A small torsion spring sits round the joint pin in each finger of a prosthetic hand, in the slot of a forked steel root. It needs something to keep it centred.

The slot is 4.2 mm wide, between two cheeks 1.5 mm thick. The pin is 2.96 mm across and is pressed through both cheeks after the spring is in place; nothing else supports the cheeks against that force. The spring's coil is 4 mm wide and 4.7 mm across inside when fitted. Bending the finger winds it about a quarter turn tighter, which takes some 0.2 mm off that.

The joint is open to dust and damp. 800 pieces a year.

Without a core, the coil could drop almost 0.9 mm on the bare pin and rub in its slot. A plain sleeve fills that space and does a second job as well.

Its outside is 4.3 mm. The coil shrinks to about 4.5 mm when the finger is bent, so it never grips the sleeve. The 3 mm bore slides over the pin with 0.04 mm of play.

The length is 4.14 mm in the 4.2 mm slot. It can be pushed in sideways together with the spring, yet when the pin is pressed through, the cheeks can close by only 0.06 mm before they stand on it. It is also longer than the 4 mm coil, so the spring stays free between the cheeks.

It is turned from stainless 303 bar in one chucking, with the bore reamed. Both ends have 0.1 mm chamfers, so no burr catches the wire.

The model, in build123d:

```python
"""Spring arbor."""

from build123d import *

ADD = Mode.ADD
RUN = 0.04
TIGHT = 0.03
LEAD_IN = 0.3
SIDE_PLAY = 0.1
ROOT_HALF = 3.6
ROCKER_HALF = 2
FORK_GAP = ROCKER_HALF + SIDE_PLAY  # half the root's slot
PIVOT_D = 3
BUSH_D = 4.5
BUSH_L = 1.6
BUSH_FLANGE_D = 5.3
BUSH_FLANGE_T = 0.3
SLEEVE_L, SLEEVE_PILOT = BUSH_L + BUSH_FLANGE_T + 2 * SIDE_PLAY, 0.5  # the knuckle's pivot sleeve, not this one: out of its own cheek and into it
ARBOR_D = 4.3
BLOCK_TOP = 45.8
BLOCK_SLOT = (3.5, 31.5, 41.8)
SWIVEL_D, SWIVEL_BUSH_D, SWIVEL_BUSH_L, SWIVEL_FLANGE_D, SWIVEL_FLANGE_T = 4, 6, 2.8, 7.6, 0.45
HIGH_COLLAR = (46.3, 49.2)


def outline(corners):
    """A polygon; a corner's third number is its radius."""
    points = [c[:2] for c in corners]
    turn = sum(a[0] * b[1] - a[1] * b[0] for a, b in zip(points, points[1:] + points[:1]))
    with BuildSketch(mode=Mode.PRIVATE) as sketch:
        Polygon(*(points if turn > 0 else points[::-1]), align=None)
        for u, v, radius in (c for c in corners if len(c) > 2):
            fillet(sketch.vertices().sort_by_distance((u, v, 0))[0], radius)
    return sketch.sketch


def turned(profile, mode=ADD):
    """Revolves (radius, z) corners, or a sketch of them, about z."""
    return revolve(Plane.XZ.location * (outline(profile) if isinstance(profile, list) else profile), Axis.Z, mode=mode)


def flanged_profile(outside, inside, length, flange_d, flange_t):
    """A bush; z = 0 is the face that its flange stops on."""
    return [(inside / 2, -length), (outside / 2 - 0.15, -length), (outside / 2, LEAD_IN - length), (outside / 2, 0), (flange_d / 2, 0), (flange_d / 2, flange_t), (inside / 2, flange_t)]


def ring_profile(outside, inside, length, edge):
    return [(inside / 2, 0), (outside / 2 - edge, 0), (outside / 2, edge), (outside / 2, length - edge), (outside / 2 - edge, length), (inside / 2, length)]


PIVOT_BUSH = flanged_profile(BUSH_D + TIGHT, PIVOT_D, BUSH_L, BUSH_FLANGE_D, BUSH_FLANGE_T)
SWIVEL_BUSH = flanged_profile(SWIVEL_BUSH_D + TIGHT, SWIVEL_D, SWIVEL_BUSH_L, SWIVEL_FLANGE_D, SWIVEL_FLANGE_T)
PIVOT_SLEEVE = ring_profile(PIVOT_D - RUN, 2.05, SLEEVE_L + SLEEVE_PILOT, 0.05)
ARBOR_HALF = FORK_GAP - 0.03
SPRING_ARBOR = ring_profile(ARBOR_D, PIVOT_D, 2 * ARBOR_HALF, 0.1)
JOINT_PIN = ring_profile(PIVOT_D - RUN, 2, 2 * (ROOT_HALF + SLEEVE_L), 0.1)  # tapped M2


def make_ring(profile):
    with BuildPart() as ring:
        turned(profile)
    return ring.part


SWIVEL_PIN = [(0, BLOCK_SLOT[2]), (PIVOT_D / 2 - 0.2, BLOCK_SLOT[2]), ((PIVOT_D + TIGHT) / 2, BLOCK_SLOT[2] + 0.5), ((PIVOT_D + TIGHT) / 2, BLOCK_TOP), ((SWIVEL_D - RUN) / 2, BLOCK_TOP),
              ((SWIVEL_D - RUN) / 2, HIGH_COLLAR[1] - LEAD_IN), ((SWIVEL_D - RUN) / 2 - LEAD_IN, HIGH_COLLAR[1]), (0, HIGH_COLLAR[1])]
pivot_bush, pivot_sleeve, joint_pin, spring_arbor, swivel_bush, swivel_pin = map(make_ring, (PIVOT_BUSH, PIVOT_SLEEVE, JOINT_PIN, SPRING_ARBOR, SWIVEL_BUSH, SWIVEL_PIN))

result = spring_arbor
```
